- Carries three swinging blades that trim the lawn's edge on a robotic mower.
- Datum: the motor's axis; z 0 is the underside of the blades, up is positive.
- Motor face at z 19. Its 8 mm shaft has a flat 3 mm from the axis, from z 13 down to the tip at z 4.3, and an M4 thread in the tip.
- Blades pivot on a 50 mm circle, on M4 shoulder screws that go in from below and seat at z 0.9; each needs a threaded insert M4 x 6.
- The blades cut a 100 mm circle and must stand well clear of the disc.
- 4,000 rpm; 0.09 N m, 0.18 at peak. Each blade pulls outward with 15 N.
- Wet grass, sand, stones.
- 30,000 a year.

The disc must pass 0.18 N m and hold three blades at 15 N each, in wet grass. Glass-filled nylon does that without corrosion, and a mould makes plate, hub and bosses together.

The plate is 66 mm across and 2.5 thick, so the blades stand out 17 mm beyond its rim. Each pivot has a boss 9.6 mm across, bored 5.6 for the insert; it rises to z 9.4, deeper than the insert is long. Usual M4 inserts want a hole of about that size, and forced into 5 mm they can split the boss. The bore leaves a wall of 2 mm. The inserts must sit flush with the plate's underside, since the screws' shoulders seat on them.

The hub runs from z 4.2 to 13, round 8.7 mm of the shaft's flat. Its flatted bore fits closely at the top and opens downward by its draft. The hub's foot lies 0.1 mm below the shaft's tip, so a washer and screw press on the disc before they reach the shaft. They sit in a recess under the hub, nearly flush with the plate.

The disc can't bear the screw's whole pull. The hub's top meets only the step where the shaft's flat ends, 3.6 mm². Moist nylon yields there at about 400 N, and an M4 screw tightened to 1 N m pulls 1,250 N. With its foot at z 4, the hub would be crushed on one side by up to 0.3 mm and the disc would tilt. At z 4.2, the washer nips the disc by 0.1 mm and then seats on the steel shaft, which takes the rest.

The part in build123d (millimetres):

```python
"""Edge disc."""

import math
from build123d import *

SKIN = 2.5
DRAFT = 1
SLIGHT = 0.6
EDGE_PIVOT_R = 25
PAD_Z = 0.9
SHAFT_FLAT = 3
EDGE_HUB = (6.5, 13)
SIDE = Plane(origin=(0, 0, 0), x_dir=(1, 0, 0), z_dir=(0, -1, 0))  # u = x, v = z, level = -y


def slope(degrees):
    return math.tan(math.radians(degrees))


def oblong(length, width, r, u=0, v=0):
    return [(u + a * length / 2, v + b * width / 2, r) for a, b in ((-1, -1), (1, -1), (1, 1), (-1, 1))]


def corners(points):
    """Each corner with its radius and the directions in which the outline arrives and leaves."""
    spots = [Vector(u, v) for u, v, _ in points]
    return [(p, points[k][2], (p - spots[k - 1]).normalized(), (spots[(k + 1) % len(spots)] - p).normalized()) for k, p in enumerate(spots)]


def grown(points, by):
    """The outline moved outward (inward if negative)."""
    way = math.copysign(1, sum(a[0] * b[1] - b[0] * a[1] for a, b in zip(points, [*points[1:], points[0]])))
    out = []
    for p, r, a, b in corners(points):
        q = p + Vector(a.Y + b.Y, -a.X - b.X) * (way * by / (1 + a.dot(b)))
        out.append((q.X, q.Y, r and max(r + by * math.copysign(1, way * a.cross(b).Z), 0.4)))
    return out


def outline(points, level=0, plane=Plane.XY):
    """A closed wire through the corners, each rounded by its radius."""
    runs = []
    for p, r, a, b in corners(points):
        half = math.radians(a.get_angle(b)) / 2
        runs.append([p - a * r * math.tan(half), p + (b - a).normalized() * r * (1 / math.cos(half) - 1), p + b * r * math.tan(half)] if r else [p])
    runs = [[plane.from_local_coords((p.X, p.Y, level)) for p in run] for run in runs]
    edges = []
    for run, after in zip(runs, [*runs[1:], runs[0]]):
        if len(run) > 1:
            edges.append(Edge.make_three_point_arc(*run))
        edges.append(Edge.make_line(run[-1], after[0]))
    return Wire(edges)


def stack(levels, plane=Plane.XY):
    """A solid ruled through (level, outline) pairs."""
    return Solid.make_loft([outline(points, level, plane) for level, points in levels], ruled=True)


def prism(points, start, end, plane=Plane.XY, draft=0):
    """The outline at start, drawn to end, narrowing by the draft on its way."""
    if draft:
        return stack([(start, points), (end, grown(points, -abs(end - start) * slope(draft)))], plane)
    return Solid.extrude(Face(outline(points, start, plane)), plane.z_dir * (end - start))


def peg(u, v, start, end, d, draft=SLIGHT, plane=Plane.XY):
    """A round boss or core pin, d across at start and narrowing by the draft toward end."""
    length = abs(end - start)
    base = Plane(plane.from_local_coords((u, v, start)), x_dir=plane.x_dir, z_dir=plane.z_dir * math.copysign(1, end - start))
    return Solid.make_cone(d / 2, d / 2 - length * slope(draft), length, base) if draft else Solid.make_cylinder(d / 2, length, base)


def section(points):
    """A half section (radius, z, corner radius) to be revolved about z."""
    return Face(outline([(*p, 0)[:3] for p in points], 0, SIDE))


def circle(d, count, start=0):
    return [(d / 2 * math.cos(t), d / 2 * math.sin(t)) for t in (math.radians(start + 360 * k / count) for k in range(count))]


def flatted(start, end, play=0.0, draft=0):
    """An 8 mm motor shaft with its flat, or the bore for one."""
    return peg(0, 0, start, end, 8 + play, draft) & prism(oblong(10, 12, 0, SHAFT_FLAT + play / 2 - 5), start, end, draft=draft)


foot, top = EDGE_HUB
with BuildPart() as disc:
    revolve(section([(0, foot - 2.3), (6.6, foot - 2.3), (6.7, PAD_Z), (EDGE_PIVOT_R + 8, PAD_Z), (EDGE_PIVOT_R + 8, PAD_Z + SKIN), (9.2, PAD_Z + SKIN), (9, foot), (7, foot), (6.9, top), (0, top)]), Axis.Z)
    add([peg(x, y, PAD_Z + SKIN, PAD_Z + 8.5, 9.6, DRAFT) for x, y in circle(2 * EDGE_PIVOT_R, 3)])
    add([peg(x, y, PAD_Z, PAD_Z + 8.5, 5.6, 0) for x, y in circle(2 * EDGE_PIVOT_R, 3)], mode=Mode.SUBTRACT)  # for inserts M4 x 6
    add(flatted(top, foot - 2.3, 0.02, -SLIGHT), mode=Mode.SUBTRACT)  # the hub ends 0.1 below the shaft's tip: the washer nips it, then seats on steel

result = disc.part
```
